The ballast cylinder of a diving drone needs a closed lower end that lets water in and out from the side.

Datum: the cylinder's axis and the underside of your part. The cylinder is clear polycarbonate tube, 44 mm outside and 40 inside, and is joined to your part for good. At its lowest the piston rests on the part, no more than 15 mm up. Water comes through a standard M5 hose barb with a 6 mm thread and an 8 mm hexagon head with a sealing ring; its axis points along X, 4.3 mm up. Two cheeks of the carrier touch the part at Y ±22, each with an M3 screw 8 mm long through 3 mm of cheek, also 4.3 mm up.

Pressure reaches 1.5 bar if the pump runs on, and nearly full vacuum when emptying. Make five a year.

At 1.5 bar the water pushes on the 40 mm bore with 188 N, and the joint must hold that without a leak. Clear polycarbonate, the same as the tube, can be cemented to it and is turned from bar.

A 39.8 mm spigot, 4 mm long, enters the bore. Even if it alone carried the load, the cement would see only about 0.4 MPa. Below it a flange of the tube's own 44 mm diameter, 9 mm high, is just tall enough for the barb's hexagon. The piston lands on the spigot, 13 mm up.

Water enters along X and turns up through a 4.2 mm bore on the axis. A flat milled 21.3 mm from the axis gives the barb's sealing ring a true face about 11 mm wide. The two M3 holes are tapped 6 mm deep and end blind, well short of the water, so the screws need no seals.

The model, in FreeCAD:

```python
"""Cylinder plug. It is cemented into the tube. The water enters by its side, along X, and the two screws from the cradle's cheeks end blind."""

import FreeCAD as App
import Part
from FreeCAD import Vector

CYLINDER_D = 44
PLUG_FLANGE, PLUG_SPIGOT, PLUG_SPIGOT_D, PLUG_TAPPED, PLUG_DRILLED = 9, 4, 39.8, 6, 7.3
PLUG_PORT_Z, PLUG_FLAT, PLUG_BORE, PLUG_PORT_TAPPED = 4.3, 21.3, 4.2, 7.5  # the side port, and the flat that its barb seals on
FITTING_THREAD = 5


def turned(*outline):
    """A body of revolution about Z from its (radius, height) corners."""
    points = [Vector(x, 0, z) for x, z in outline]
    face = Part.Face(Part.makePolygon(points + points[:1]))
    return face.revolve(Vector(0, 0, 0), Vector(0, 0, 1), 360)


def tapped_hole(d, core, tapped, drilled):
    """A blind tapped hole that enters at the origin and runs down, with the drill's point."""
    return turned((0, 0), (0, -drilled - 0.3 * core), (core / 2, -drilled), (core / 2, -tapped), (d / 2, -tapped), (d / 2, 0))


r, spigot, top = CYLINDER_D / 2, PLUG_SPIGOT_D / 2, PLUG_FLANGE + PLUG_SPIGOT
plug = turned((0, 0), (r, 0), (r, PLUG_FLANGE), (spigot, PLUG_FLANGE), (spigot, top - 0.5), (spigot - 0.5, top), (PLUG_BORE / 2, top), (PLUG_BORE / 2, PLUG_PORT_Z - 0.5),
              (0, PLUG_PORT_Z - 0.5 - 0.3 * PLUG_BORE))
plug = plug.cut(Part.makeBox(2, CYLINDER_D, PLUG_FLANGE, Vector(PLUG_FLAT, -CYLINDER_D / 2, 0)))

sideways = App.Rotation(Vector(0, 1, 0), 90)
port = tapped_hole(FITTING_THREAD, PLUG_BORE, PLUG_PORT_TAPPED, PLUG_FLAT - 1)
port.Placement = App.Placement(Vector(PLUG_FLAT, 0, PLUG_PORT_Z), sideways)
plug = plug.cut(port)

screw = tapped_hole(3, 2.5, PLUG_TAPPED, PLUG_DRILLED)
screw.Placement = App.Placement(Vector(r, 0, PLUG_PORT_Z), sideways)
for angle in (90, -90):
    plug = plug.cut(screw.rotated(Vector(0, 0, 0), Vector(0, 0, 1), angle))

result = plug.removeSplitter()
Part.show(result)
```
